This is the left side of a walking robot's thigh; eight are needed a year. It bolts to a servo's horn or idler at the hip (eight M2.5 on a 22 mm circle, with a 10 mm pilot on the horn) that peaks at 10 N m, and to the knee servo, whose axis is 140 mm straight below. That servo points forward and 10° up; along its line from the knee axis, M2.5 holes lie at 18 and 40 mm, ±17.3 mm to the sides, and at 45.3 mm, ±11 mm. Two cross-bars with M3 threads meet it 22 mm ahead and 68 mm below the hip axis, and 14 mm ahead and 100 mm below. The shin plate turns in the same plane, with a 15 mm end radius at the knee and a half width of 17 mm, and folds back through 135°; a felt band lies over the outer face.

The shin plate shares this plane, so it decides the outline. Round the knee the edge is a hollow of 16.5 mm radius, which leaves 1.5 mm to the shin's end. The rear edge is drawn well forward above the knee; a straight edge down from the hip would hit the folded shin.

That puts the lower half of the plate ahead of the knee axis, where it broadens to take the knee servo's six screws.

It is 3 mm 6061-T6, routed in one set-up and anodised black. At the hip, 10 N m on eight screws at 11 mm radius is 114 N each, or 34 MPa in an M2.5. The horn's pilot fits a 10.2 mm hole, which places the plate to 0.1 mm.

All screws are countersunk, so the felt lies flat. Three triangular windows take out weight and leave struts between the hip, the cross-bars and the knee servo.

The model, in FreeCAD:

```python
"""Left thigh plate. The hip axis is the origin, and the knee axis lies straight below it."""

import math
import FreeCAD as App
import Part
from FreeCAD import Vector

THIGH = 140
PLATE = 3  # flat plates, 6061
CORNER_R = 2  # inside corners of routed plates
CLEARANCE = {2: 2.4, 2.5: 2.9, 3: 3.4, 4: 4.5}  # ISO 273, medium
SINK_D = {2: 4.5, 2.5: 5.6, 3: 6.7}  # heads of ISO 10642
LARGE = {"circle": 22, "side": 17.3, "rows": (4, -18, -40), "end_x": 11, "end_y": -45.3}
PILOT_D = 10
PILOT_HOLE = PILOT_D + 0.2
LINK_R = 15
KNEE_TILT = 10  # the knee servo points so far above square to the thigh
KNEE_TAIL, KNEE_W = 51, 42
THIGH_TIES = [(-22, -68), (-14, -100)]
THIGH_WINDOWS = [[(-18, -20), (-22, -55), (-2, -20)], [(4, -22), (-18, -59), (-6, -59)], [(-26, -76), (-28.5, -103), (-9, -76)]]


def turned(points, angle, origin=(0, 0)):
    c, s = math.cos(math.radians(angle)), math.sin(math.radians(angle))
    return [(origin[0] + x * c - y * s, origin[1] + x * s + y * c) for x, y in points]


def belt(*wheels):
    """The outline that a belt takes round circles (x, y, r), counter-clockwise; a negative radius is a hollow."""
    spans = []
    for (x0, y0, r0), (x1, y1, r1) in zip(wheels, wheels[1:] + wheels[:1]):
        a = math.atan2(y1 - y0, x1 - x0) - math.asin((r1 - r0) / math.hypot(x1 - x0, y1 - y0))
        out = Vector(math.sin(a), -math.cos(a), 0)
        spans.append((Vector(x0, y0, 0) + out * r0, Vector(x1, y1, 0) + out * r1, out))
    edges = []
    for (start, end, out), (onward, _, next_out), (x, y, r) in zip(spans, spans[1:] + spans[:1], wheels[1:] + wheels[:1]):
        edges.append(Part.makeLine(start, end))
        if (onward - end).Length > 1e-6:
            middle = Vector(x, y, 0) + (out + next_out).normalize() * r
            edges.append(Part.Arc(end, middle, onward).toShape())
    return Part.Face(Part.Wire(edges))


def rounded(corners, r=CORNER_R):
    """A polygon, counter-clockwise, with its corners rounded."""
    wheels = []
    for before, corner, after in zip(corners[-1:] + corners[:-1], corners, corners[1:] + corners[:1]):
        here = Vector(*corner, 0)
        a, b = (Vector(*before, 0) - here).normalize(), (Vector(*after, 0) - here).normalize()
        centre = here + (a + b).normalize() * (r / math.sin(a.getAngle(b) / 2))
        wheels.append((centre.x, centre.y, math.copysign(r, b.cross(a).z)))
    return belt(*wheels)


def bolt_circle(servo):
    """The eight screws of a horn."""
    return [turned([(0, servo["circle"] / 2)], 45 * k)[0] for k in range(8)]


def case_holes(servo, rows):
    """The last rows of flange holes, and the two at the tail."""
    return [(k * servo["side"], y) for y in servo["rows"][-rows:] for k in (-1, 1)] + [(k * servo["end_x"], servo["end_y"]) for k in (-1, 1)]


def sunk_holes(shape, points, thread):
    sink_r = SINK_D[thread] / 2
    for x, y in points:
        shape = shape.cut(Part.makeCylinder(CLEARANCE[thread] / 2, PLATE + 2, Vector(x, y, -1)))
        shape = shape.cut(Part.makeCone(0, sink_r, sink_r, Vector(x, y, PLATE - sink_r)))
    return shape


def on_knee_servo(points):
    return turned(points, -90 - KNEE_TILT, (0, -THIGH))


KNEE_SCREWS = on_knee_servo(case_holes(LARGE, 2))

upper, lower, heel = on_knee_servo([(5 - KNEE_W / 2, 5 - KNEE_TAIL), (KNEE_W / 2 - 5, 5 - KNEE_TAIL), (LARGE["side"], LARGE["rows"][1])])
outline = belt((0, 0, LINK_R), (-12, 1, 8), (-39, -107.5, -4), (*upper, 5), (*lower, 5), (*heel, KNEE_W / 2 - LARGE["side"]),
               (0, -THIGH, -LINK_R - 1.5), (-12.5, -117, 7), (59, -68, -60))
plate = outline.extrude(Vector(0, 0, PLATE))
plate = plate.cut(Part.makeCylinder(PILOT_HOLE / 2, PLATE + 2, Vector(0, 0, -1)))
for window in THIGH_WINDOWS:
    plate = plate.cut(rounded(window).extrude(Vector(0, 0, PLATE)))
plate = sunk_holes(plate, bolt_circle(LARGE) + KNEE_SCREWS, 2.5)
plate = sunk_holes(plate, THIGH_TIES, 3)

result = plate
Part.show(result)
```
